Carry a hoverbike's control electronics under its saddle, in a dry hall; two trays a year. Coordinates are x aft, y sideways.

- Above: a flat cover with M4 threads at x −65 and 125, y ±93. Saddle nuts hang 5 mm below it.
- Behind: a cross member from x 160.5.
- Circuit board 100 × 150 at (94, 0), with screws at ±45 by 0 and ±70; solder side needs air.
- Converter at (−42, 56), 20 high with its plugs, screws 72 apart in x, level with the board.
- Battery 105 × 34 × 24 at (−30, −57), strapped down.
- Computer 88 × 52 at (−38, 0), 26 high on its dampers.
- Receiver 26 × 44 at (24, 56).
- Rangefinder 26 × 40 at (25, 0), looking down through 16 × 30.

Cables leave forward, and on both sides near x 114. Contents weigh about 0.5 kg.

Bosses, fences, slots and windows on four faces would mean many parts in sheet metal. Printed in PA12 powder they come in one piece, without a mould, and the tray insulates the board.

It is 240 × 170 × 78 mm with 3 mm walls, and ends 10.5 mm before the cross member. Eight bosses, 9 mm high, lift board and converter off the floor; their 2.3 mm pilots take 2.9 mm tapping screws. Two fences stop the battery from sliding lengthwise, and two slots in the floor pass its strap. The rangefinder looks through a 16 × 30 mm window.

The depth is for cables. The highest module, the converter, reaches 32 mm above the underside. The cable windows start at 44, so leads cross over everything: 54 × 22 mm in each side, 84 × 22 in front.

Ears 4 mm thick at the rim reach out to the four M4 screws, where a hex key gets at them from below.

The model, in CadQuery:

```python
"""Avionics tray."""

import cadquery as cq

TUBE_H = 40
LOWER_Z = 340
SIDES = (-1, 1)
BAY_LOW = LOWER_Z + TUBE_H / 2
SHEET = 2
M4_HOLE = 4.5
TAPPING_PILOT = 2.3
TRAY_X, TRAY, TRAY_WALL, TRAY_EAR = 30, (240, 170, 78), 3, (95, 93, 4)
TRAY_WINDOW_Z, TRAY_SIDE_WINDOW, TRAY_FRONT_WINDOW = 335, (118, 54, 22), (84, 22)
BOARD_AT = (94, 0)
BOARD_SCREWS = (90, 140)
BOSS_H = 9
RANGEFINDER_AT = (25, 0)
RANGEFINDER_WINDOW = (16, 30)
BACKUP_AT, BACKUP, STRAP = (-30, -57), (105, 34, 24), (16, 1.5)
CONVERTER_AT = (-42, 56)
CONVERTER_SCREWS = 72
TRAY_Z = BAY_LOW - SHEET - TRAY[2]
TRAY_SCREWS = [(TRAY_X + k * TRAY_EAR[0], side * TRAY_EAR[1]) for k in SIDES for side in SIDES]
BOARD_HOLES = [(k * BOARD_SCREWS[0] / 2, row * BOARD_SCREWS[1] / 2) for k in SIDES for row in (-1, 0, 1)]
BOSSES = [(BOARD_AT[0] + x, BOARD_AT[1] + y) for x, y in BOARD_HOLES] + [(CONVERTER_AT[0] + k * CONVERTER_SCREWS / 2, CONVERTER_AT[1]) for k in SIDES]

long, wide, high = TRAY
window_z = TRAY_WINDOW_Z - TRAY_Z
UPWARD = (True, True, False)

ears = (
    cq.Workplane("XY", origin=(0, 0, high - TRAY_EAR[2]))
    .pushPoints([(TRAY_X + k * TRAY_EAR[0], 0) for k in SIDES])
    .box(24, 2 * TRAY_EAR[1] + 16, TRAY_EAR[2], centered=UPWARD)
    .edges("|Z")
    .fillet(6)
)
cavity = (
    cq.Workplane("XY", origin=(TRAY_X, 0, TRAY_WALL))
    .box(long - 2 * TRAY_WALL, wide - 2 * TRAY_WALL, high, centered=UPWARD)
    .edges("|Z")
    .fillet(8 - TRAY_WALL)
)
bosses = (
    cq.Workplane("XY", origin=(0, 0, TRAY_WALL))
    .pushPoints(BOSSES)
    .circle(3.6)
    .circle(TAPPING_PILOT / 2)
    .extrude(BOSS_H)
)
# fences of the backup battery
fences = (
    cq.Workplane("XY", origin=(0, 0, TRAY_WALL))
    .pushPoints([(BACKUP_AT[0] + k * (BACKUP[0] / 2 + 1.8), BACKUP_AT[1]) for k in SIDES])
    .rect(3, 24)
    .extrude(BOSS_H)
)
# slots for its strap, and the rangefinder's window
strap_slots = (
    cq.Workplane("XY")
    .pushPoints([(BACKUP_AT[0], BACKUP_AT[1] + k * (BACKUP[1] + STRAP[1] + 1) / 2) for k in SIDES])
    .rect(STRAP[0] + 2, STRAP[1] + 1)
    .extrude(TRAY_WALL)
)
rangefinder_window = (
    cq.Workplane("XY", origin=(*RANGEFINDER_AT, 0))
    .box(*RANGEFINDER_WINDOW, TRAY_WALL, centered=UPWARD)
    .edges("|Z")
    .fillet(4)
)
# cable windows
side_windows = (
    cq.Workplane("XY", origin=(TRAY_SIDE_WINDOW[0] - 4, 0, window_z))
    .box(TRAY_SIDE_WINDOW[1], wide, TRAY_SIDE_WINDOW[2])
    .edges("|Y")
    .fillet(6)
)
front_window = (
    cq.Workplane("XY", origin=(TRAY_X - long / 2, 0, window_z))
    .box(TRAY_WALL, *TRAY_FRONT_WINDOW, centered=(False, True, True))
    .edges("|X")
    .fillet(6)
)

result = (
    cq.Workplane("XY", origin=(TRAY_X, 0, 0))
    .box(long, wide, high, centered=UPWARD)
    .edges("|Z")
    .fillet(8)
    .union(ears)
    .faces(">Z")
    .workplane(origin=(0, 0, high))
    .pushPoints(TRAY_SCREWS)
    .hole(M4_HOLE, TRAY_EAR[2])
    .cut(cavity)
    .union(bosses)
    .union(fences)
    .cut(strap_slots)
    .cut(rangefinder_window)
    .cut(side_windows)
    .cut(front_window)
)
```
